Between a drone's mast head and each of its arms runs a straight brace, 468 mm from pin to pin. At full thrust the arm pushes on it with 212 N; on the ground the arm's weight can pull it with about 24 N. Both ends screw on to forks whose pins lie 18 mm from their shoulder and whose M6 studs are 15 mm long, the first 2 mm relieved.

The length must be adjustable by a few millimetres, to bring the motors into one plane, and then be locked by a nut 3 mm thick. Every gram flies, and the brace is lifted by hand at each folding. Eight are fitted per craft, which makes 320 a year.

Buckling sizes this part. A solid 6 mm rod of 7075 would buckle at about 205 N over 468 mm, below the load. A tube of 8 mm outside and 5 mm bore has a second moment of 170 mm⁴ and holds π² x 71,700 x 170 / 468² = 550 N, 2.6 times the push.

The 5 mm bore is also the tapping size for M6, so the ends need no plugs or welding: they are tapped 18 mm deep, which takes the whole stud. A 1 mm wall remains outside the thread, and there the push gives only about 10 MPa.

Sawn to 426 mm, the tube and two forks make 462 mm. The remaining 6 mm at one end holds the lock nut and the adjustment, with over 8 mm of stud still inside. It is anodised against the weather.

CAD program (build123d, mm):

```python
"""Stay."""

from build123d import *

ROD_D, ROD_BORE, STUD, ROD_THREAD = 8, 5, 6, 18
STAY_L = 426
UP = (Align.CENTER, Align.CENTER, Align.MIN)
CUT = Mode.SUBTRACT


def tube(outside, bore, length):
    with BuildPart() as piece:
        Cylinder(outside / 2, length, align=UP)
        Cylinder(bore / 2, length, align=UP, mode=CUT)
    return piece.part


length = STAY_L

with BuildPart() as piece:
    add(tube(ROD_D, ROD_BORE, length))
    with Locations((0, 0, ROD_THREAD / 2), (0, 0, length - ROD_THREAD / 2)):
        Cylinder(STUD / 2, ROD_THREAD, mode=CUT)

result = piece.part
```
